This part presses a drone's propeller onto the rotor. The propeller's hub is 5 to 6 mm thick and lies on a flat face 34 mm across. Four M3 screws, 14 mm long, pass through it into the rotor on a 23 mm circle. A 4 mm pin on the axis stands 3 mm above that face, and without a propeller the part is screwed straight onto the face, over the pin. It bears 100 N of lift and 7 N m of bending, outdoors, and is taken off by hand whenever the propeller is changed. 1,200 are made a year.

Lift pushes the propeller up against this part, so it has to spread the screws' pull over the hub. The bending moment loads the worst screw with 7/0.023 = 304 N, and the lift adds 25 N.

A turned disc of 6061 does this, 32 mm across, just inside the rotor's face, and 3 mm thick. Countersinks of 6.72 mm keep the M3 heads flush and leave 1.2 mm of straight hole under each cone. With the thickest hub, 14 − 3 − 6 = 5 mm of thread still engages in the rotor; a much thicker plate would take that away.

The centre hole is 4.1 mm, so the plate drops over the pin when no propeller is fitted. Edges are chamfered 0.3 mm for handling, and the disc is anodised.

CAD program (FreeCAD, mm):

```python
"""Propeller plate."""

import FreeCAD as App
import Part
from FreeCAD import Vector

LEAD_IN = 0.3
SLIP = 0.1
PIN_D = 4
PROP_R = 11.5
PLATE_D, PLATE_T, PLATE_HOLE_D, PLATE_SINK_D = 32, 3, 3.2, 6.72  # for ISO 10642 M3

plate = Part.makeCylinder(PLATE_D / 2, PLATE_T)
plate = plate.cut(Part.makeCylinder(PIN_D / 2 + SLIP / 2, PLATE_T))
plate = plate.makeChamfer(LEAD_IN, [e for e in plate.Edges if isinstance(e.Curve, Part.Circle)])

# 90 degree countersink: the cone is as high as its radius
sink_r = PLATE_SINK_D / 2
hole = Part.makeCylinder(PLATE_HOLE_D / 2, PLATE_T, Vector(PROP_R, 0, 0))
sink = Part.makeCone(0, sink_r, sink_r, Vector(PROP_R, 0, PLATE_T - sink_r))
for i in range(4):
    for tool in (hole, sink):
        plate = plate.cut(tool.rotated(Vector(0, 0, 0), Vector(0, 0, 1), i * 90))

result = plate.removeSplitter()
Part.show(result)
```
